A plug-in power module is pulled out by a knob on its front plate. This part carries that pull from the plate into the module's base. Heights are from the module's underside, depths from the plate's back and widths from the centre, in mm.

- Front plate: aluminium, 3 thick, 110 x 41. It has M2.5 threads at height 23 (±48.1), height 12.5 (±47.3), and heights 5.3 and 35.7 on the centreline. Three 1.8 screws pass through at (-47, 35), (-47, 6) and (47, 6).
- Base: walls 106 apart inside and 27 high, with M3 clearance holes at depths 8 and 18, height 11.5. The floor's top is at 1.8, with notches 39 wide under the fans.
- Leave open: as much of the 34.6 air inlets at ±27.5, height 20.5, as the load allows; a lens slot 6.4 x 24.8 in the middle; room for washers 9 across at (49.3, 35).
- The latch's heel must stop 51.6 out, between heights 27 and 30, at depth 1.6.
- The roof is open 90 wide to depth 24.5. Between the 38 mm fans there, no 12 mm finger may enter.
- Load: 100 N forward at (49.3, 35).
- Quantity: 20,000 a year.

The pull acts at one upper corner, while the base can hold the part only low down at its sides. I therefore make it a channel: a web behind the plate and a flange against each wall, stamped and folded from 1.2 mm strip on a progressive die.

The inlets leave the web only 3.4 mm wide above and below. Small tongues drop into the floor's notches to keep that width at the bottom. I estimate 180 MPa under the pull, with the plate screwed on, still to be tested. That is why the steel is S355 and not soft forming sheet.

The flanges run 23 mm back and are holed for two clinch nuts each. They rise to 29 mm, past the base's walls, so that the latch's heel meets the bend. A 12 mm notch clears the latch's washers.

A 20 mm wide tab folds back from the top edge for 13 mm. It leaves 11.5 mm of the roof opening between the fans, too little for the finger. The tab shows, so the part is painted, but the web stays bare under the heads of the plate's four side screws. They earth the plate, which can be touched.

CAD program (CadQuery, mm):

```python
"""Front bracket, seen from behind: x runs opposite to the brief's widths, y is the height and z the depth."""

import math

import cadquery as cq

HEIGHT = 41
MID = HEIGHT / 2
INLET_D, INLET_X = 34.5, 27.5
INLETS = [(-INLET_X, 0), (INLET_X, 0)]
BOSS_X = 47
BOSS_UP = 14.5
BOSSES = [(-BOSS_X, BOSS_UP), (-BOSS_X, -BOSS_UP), (BOSS_X, -BOSS_UP)]
PLATE_SCREWS = [(s * x, up) for x, up in ((48.1, 2.5), (47.3, -8)) for s in (-1, 1)]
LENS_PITCH = 9.2
LENS_SLOT = (2 * LENS_PITCH + 6.4, 6.4)
LAMP_SCREWS = [(0, 15.2), (0, -15.2)]
LATCH = (49.3, 14.5)
WASHER_D = 9
TAB_W = 20
TAB_L = 13
BASE_W = 108
BASE_T = 1
INNER = BASE_W / 2 - BASE_T
FRONT_T, SHEET_R = 1.2, 1  # front bracket; its bends
WEB_FOOT = 2.2
STEP_X = 49.5
FLANGE_FOOT = 3.4
FLANGE_TOP = 29
FRONT_TOP = HEIGHT - FRONT_T - SHEET_R
RELIEF_X, TAB_RELIEF, BROW, INLET_FLATS = 50, TAB_W / 2 + 1.5, 39.9, 32  # the front bracket's web rises to its brow over the inlets
FRONT_REACH = 23
SIDE_Z = 11.5
FRONT_TAPS = [(8, SIDE_Z), (18, SIDE_Z)]
CLINCH_D = 4.2
FAN = 38
TONGUE_FOOT = 1.1


def both_sides(half):
    """An outline from its right half, listed from the bottom up."""
    return half + [(-x, y, r) for x, y, r in reversed(half)]


def rounded(corners, t):
    """A plate from corners (x, y, radius)."""
    plate = cq.Workplane("XY").polyline([c[:2] for c in corners]).close().extrude(t)
    for x, y, r in corners:
        if r:
            plate = plate.edges(cq.selectors.NearestToPointSelector((x, y, t / 2))).fillet(r)
    return plate


def flatted(d, flats, t):
    return cq.Workplane("XY").circle(d / 2).extrude(t).intersect(cq.Workplane("XY").rect(flats, flats).extrude(t))


PLATE_TAPS = PLATE_SCREWS + LAMP_SCREWS
FRONT_X = INNER - FRONT_T - SHEET_R  # where the bracket's web ends and its flange begins
FOOT_STEP = [(STEP_X, WEB_FOOT, 0.4), (STEP_X, FLANGE_FOOT, 0.4)]
TONGUE = [(INLET_X - FAN / 2, WEB_FOOT, 0.4), (INLET_X - FAN / 2, TONGUE_FOOT, 0.4), (INLET_X + FAN / 2, TONGUE_FOOT, 0.4), (INLET_X + FAN / 2, WEB_FOOT, 0.4)]
FRONT_WEB = [*TONGUE, *FOOT_STEP, (FRONT_X, FLANGE_FOOT, 0), (FRONT_X, FLANGE_TOP, 0), (RELIEF_X, FLANGE_TOP, 0.6), (RELIEF_X, BROW, 1),
             (TAB_RELIEF, BROW, 0.4), (TAB_RELIEF, FRONT_TOP, 0.6)]


def bent(plane, t, root, length):
    """The section of a flange with its bend, from the edge of the web at root."""
    outer = SHEET_R + t
    diagonal = math.sqrt(0.5)
    return (
        plane.moveTo(root, 0)
        .threePointArc((root + outer * diagonal, outer * (1 - diagonal)), (root + outer, outer))
        .lineTo(root + outer, length)
        .lineTo(root + SHEET_R, length)
        .lineTo(root + SHEET_R, outer)
        .threePointArc((root + SHEET_R * diagonal, outer - SHEET_R * diagonal), (root, t))
        .close()
    )


def channel(t, web, top, reach, taps):
    """A web across the case, with a flange against each wall of the base, holed for clinch nuts."""
    flange = (
        bent(cq.Workplane("XZ", origin=(0, FLANGE_FOOT, 0)), t, INNER - t - SHEET_R, reach)
        .extrude(FLANGE_FOOT - top)
        .edges("|X and >Z")
        .fillet(1)
    )
    holes = (
        cq.Workplane("YZ")
        .pushPoints([(height, depth) for depth, height in taps])
        .circle(CLINCH_D / 2)
        .extrude(INNER + 1)
    )
    flange = flange.cut(holes)
    return rounded(both_sides(web), t).union(flange).union(flange.mirror("YZ"))


def top_flange(t, root, width, length):
    """A flange that is bent over from the top edge of a web."""
    return (
        bent(cq.Workplane("YZ"), t, root, length)
        .extrude(width / 2, both=True)
        .edges("|Y and >Z")
        .fillet(0.5)
    )


FRONT_HOLES = [(-x, MID + up, d) for places, d in ((BOSSES, 2.4), (PLATE_TAPS, 2.9)) for x, up in places]
NOTCH = (-LATCH[0] - 1, MID + LATCH[1] + 1, WASHER_D + 3, WASHER_D + 3, 4)  # clears the latch's washers: middle, sides, radius

bracket = channel(FRONT_T, FRONT_WEB, FLANGE_TOP, FRONT_REACH, FRONT_TAPS)
bracket = bracket.union(top_flange(FRONT_T, FRONT_TOP, TAB_W, TAB_L))

for x, _ in INLETS:
    bracket = bracket.cut(flatted(INLET_D + 0.2, INLET_FLATS, FRONT_T).translate((x, MID, 0)))
for x, y, d in FRONT_HOLES:
    bracket = bracket.cut(cq.Workplane("XY").moveTo(x, y).circle(d / 2).extrude(FRONT_T))
bracket = bracket.cut(cq.Workplane("XY", origin=(0, MID, 0)).slot2D(*LENS_SLOT, angle=90).extrude(FRONT_T))
bracket = bracket.cut(
    cq.Workplane("XY", origin=(*NOTCH[:2], 0))
    .rect(*NOTCH[2:4])
    .extrude(FRONT_T)
    .edges("|Z")
    .fillet(NOTCH[4])
)

result = bracket
```
